Fuses and a contactor sit on a sheet tray inside a battery-driven cart, under a light sheet guard. Four supports hold that guard with its underside 192 mm above the tray, at the corners of a 115 x 224 mm rectangle. Tray and guard both have 5.5 mm holes at those points, and the guard has to come off from above without anyone reaching below the tray. Allow for a hand pushing the guard sideways with 100 N. It's dry inside, and four supports make a year's need.

The guard must unscrew from above while the support stays put, so each end gets a thread of its own. The post is 10 mm round 6061 bar, faced to 192 mm and tapped M5 at both ends, 12.5 mm deep. Facing on the lathe squares the ends, which is what makes the post stand upright on thin sheet.

A sideways push of 100 N shared by four posts is 25 N each. Over 192 mm that bends the foot by 4.8 N·m. With the M5 hole taken out, the 10 mm section sees about 52 MPa, a small part of what 6061-T6 stands. The sheet tray will flex before the post does. A 10 mm bar also leaves 2.5 mm of wall round the thread and covers the 5.5 mm holes with a good shoulder.

The part in CadQuery (millimetres):

```python
"""Guard post."""

import cadquery as cq

GUARD_POST = 192
THREAD_PITCH = {2: 0.4, 3: 0.5, 4: 0.7, 5: 0.8, 6: 1, 8: 1.25, 10: 1.5}


def tapped(body, face, d, depth):
    """Blind threads, drilled three pitches deeper."""
    pitch = THREAD_PITCH[d]
    return body.faces(face).workplane().cboreHole(d - pitch, d, depth, depth + 3 * pitch)


d = 10
long = GUARD_POST
thread = 5

pillar = cq.Workplane("XY").circle(d / 2).extrude(long).faces("<Z or >Z").edges().chamfer(0.3)
for end in (">Z", "<Z"):
    pillar = tapped(pillar, end, thread, 2.5 * thread)

result = pillar
```
